Inside a robot's wrist a short shaft takes drive from a bevel gear and hands it to a toothed-belt pulley, at 2,035 rpm and up to 42 N m. Along the shaft from the gear's apex, the gear has a 35 mm bore from 40 to 60 mm, keyed for a low 10 x 6 mm key, two taper roller bearings of 20 x 42 x 15 mm begin at 67 and 103.7 mm, with a spacer ring between their inner rings and a 0.3 mm grease ring after the second, and the pulley has a 20 mm keyed bore from 119 to 138 mm, where a washer must clamp it. The belt pulls 1,400 N sideways at 133 mm, the gear end runs in grease, and 1,500 shafts are required a year.

The order of seats sets the shape: a 35 mm gear seat at one end, then a single 20 mm diameter to the other. It is turned from 42CrMo4 and ground where the gear and bearings sit. A grinding wheel can't leave a sharp corner, so the ground seats meet their shoulders at 60 and 67 mm in a 0.4 mm radius, which clears the 0.5 mm chamfer in the gear's bore and the bearing's 0.6 mm corner.

A 42 mm collar backs the gear and takes its thrust. A 26 mm shoulder beyond it stops the inner bearing. Gear and bearing seats are slightly oversize for a press fit, while the pulley seat is 0.04 mm under 20 so that the pulley slides on.

The belt bends the shaft by 1,400 × 22 mm = 31 N m at the middle of the outer bearing, or 39 MPa. The gear bends it more: at 42 N m its teeth, at a mean radius of 36.7 mm and as far from the apex, push with 1,144 N, and 1,144 × 37.8 mm = 43 N m at the middle of the inner bearing, or 55 MPa. Under the pulley the 3.5 mm keyway leaves about 16.5 mm of depth; 42 N m there gives 48 MPa in torsion. All three are low for this steel.

The shaft ends at 137.5 mm, 0.5 mm short of the clamping face, so the washer and M6 screw press on the pulley and not on the shaft.

CAD program (OpenSCAD, mm):

```openscad
// A5 cross shaft.

$fn = 192;

EDGE = 0.5;  // broken edge
SEAT_ROUND = 0.4;  // where a ground seat meets its shoulder; clears the chamfer of what is pressed on
PLAY = 0.04;
TIGHT = 0.012;  // on a seat that is pressed into a bearing or hub
WIDE_TIGHT = 0.02;  // on a seat of more than 30
PITCH = 1;  // ISO 261, M6
BEVEL_KEY = [10, 3.5];  // DIN 6885: width, depth in the shaft; 35 takes a low key
PULLEY_KEY = [6, 3.5];
FAR_FACE = -119;
FAR_CARTRIDGE = 52;
BEVEL_COLLAR = 26;
GREASE_RING = 0.3;
PULLEY_BOSS = 3;
PULLEY_LENGTH = 22 + PULLEY_BOSS;
PULLEY_FLOOR = PULLEY_LENGTH - 6;  // of the counterbore for a wrist pulley's end washer
TAPER = 15;  // width of a 32004 bearing
FAR_TAPERS = [-FAR_FACE - FAR_CARTRIDGE, -FAR_FACE - GREASE_RING - TAPER];

// z is measured from the bevel's apex
bore = 35;
back = 60;
journal = 20;
start = back - 20;
outer = FAR_TAPERS[1] + TAPER + GREASE_RING;
end = outer + PULLEY_FLOOR - EDGE;

hub_seat = (bore + WIDE_TIGHT) / 2;
shoulder = (bore + 7) / 2;
collar = BEVEL_COLLAR / 2;
bearing_seat = (journal + TIGHT) / 2;
pulley_seat = (journal - PLAY) / 2;

eps = 0.01;

function arc(x, y, r, from, to, n = 12) =
    [for (k = [0:n]) let (a = from + (to - from) * k / n) [x + r * cos(a), y + r * sin(a)]];

// Carries a bevel wheel inside and a pulley outside
module contour() {
    polygon(concat(
        [[0, start], [hub_seat - EDGE, start], [hub_seat, start + EDGE]],
        // the corner at the gear's shoulder
        arc(hub_seat + SEAT_ROUND, back - SEAT_ROUND, SEAT_ROUND, 180, 90),
        [
            [shoulder - EDGE, back],
            [shoulder, back + EDGE],
            [shoulder, FAR_TAPERS[0] - 3 - EDGE],
            [shoulder - EDGE, FAR_TAPERS[0] - 3],
            [collar, FAR_TAPERS[0] - 3],
            [collar, FAR_TAPERS[0] - EDGE],
            [collar - EDGE, FAR_TAPERS[0]]
        ],
        // the corner at the inner bearing's shoulder
        arc(bearing_seat + SEAT_ROUND, FAR_TAPERS[0] + SEAT_ROUND, SEAT_ROUND, 270, 180),
        [
            [bearing_seat, outer - 1],
            [pulley_seat, outer - 1],
            [pulley_seat, end - EDGE],
            [pulley_seat - EDGE, end],
            [0, end]
        ]
    ));
}

// The seat of a DIN 6885 A key on a shaft along z, on its +x side.
module keyway(shaft, key, middle, length) {
    width = key[0];
    depth = key[1];
    translate([shaft / 2 - depth, 0, middle])
        rotate([90, 0, 90])
            linear_extrude(depth + 0.5)
                hull()
                    for (side = [-1, 1])
                        translate([0, side * (length - width) / 2])
                            circle(d = width);
}

// A threaded hole down from z = 0, with its drilling behind the thread
module tap(screw, depth) {
    core = (screw - PITCH) / 2;
    drilled = depth + 2 * PITCH;
    point = 140;  // of the drill
    rotate_extrude()
        polygon([
            [0, -drilled - core / tan(point / 2)],
            [core, -drilled],
            [core, -depth],
            [screw / 2, -depth],
            [screw / 2, eps],
            [0, eps]
        ]);
}

difference() {
    rotate_extrude() contour();
    // bevel keyway
    keyway(bore, BEVEL_KEY, back - 10, 16);
    // pulley keyway
    keyway(journal, PULLEY_KEY, outer + PULLEY_FLOOR / 2, 16);
    // end thread
    translate([0, 0, end]) tap(6, 15);
}
```
